Our pole transformer is hoisted by two points on its cover, and the same two lift the core and coils out for repair. Please design the lifting point.

It stands on the flat upper face of the cover, a 5 mm steel plate, which is the datum. The hoist's hook or shackle needs a round opening of 36 mm, with its centre about 30 mm above the plate. Slings may also be passed straight through, so nothing may cut them.

The whole unit with its oil comes to about 340 kg. Shared by two, that is 340 x 9.81 / 2 = 1,670 N; design for 1,700 N upward on each. Keep a good margin, because a hoist jerks.

It stays on the unit outdoors, in rain and frost. With two on every cover we need 800 a year.

A U of round bar, standing on its ends, takes hook, shackle and sling. It is bent from 16 mm S235, which welds to the cover all round both ends. Bent cold, the outside of the bend would stretch by 8 / 26 = 31% and could turn brittle in frost, so the bar is bent red hot.

The U is 36 mm wide inside, with the centre of its bend 29 mm up, so that it leaves room for the round opening of 36 mm. Outside it is 68 mm wide and 63 high. Each leg has a section of 201 mm², so the two carry 1,700 / (2 x 201) = 4 MPa.

The bend over the opening is the weakest place. Even taken as a straight beam that rests loose on the legs' axes, 52 mm apart, it bends with 1,700 x 52 / 4 = 22,100 N mm. On a section modulus of π x 16³ / 32 = 402 mm³ that is 55 MPa. Against a yield of 235 this leaves a factor of 4.3 for jerks.

A pierced plate of 6 mm S235 would bear the load too, but it isn't safe for a sling passed straight through: the sling bears on the rim of the hole, where tumbling rounds the edges by only some tenths of a millimetre. An edge can cut a textile sling if its radius is less than the sling's thickness, here about 6 mm.

The round bar has no such edge, and its radius of 8 mm is more than the sling's thickness.

The model, in build123d:

```python
"""Lifting lug, drawn lying flat: its welded ends are on the x axis, and y points up from the cover."""

from build123d import *

LIFT_LUG_BAR, LIFT_LUG_INSIDE, LIFT_LUG_RISE = 16, 36, 29  # round bar, the U's width inside, and the height of its bend's centre
rise = LIFT_LUG_RISE
reach = (LIFT_LUG_INSIDE + LIFT_LUG_BAR) / 2  # from the middle to a leg's axis

with BuildPart() as part:
    with BuildLine():
        Line((-reach, 0), (-reach, rise))
        ThreePointArc((-reach, rise), (0, rise + reach), (reach, rise))
        Line((reach, rise), (reach, 0))
    with BuildSketch(Plane.ZX):
        with Locations((0, -reach)):
            Circle(LIFT_LUG_BAR / 2)  # no edge that could cut a sling
    sweep()

result = part.part
```
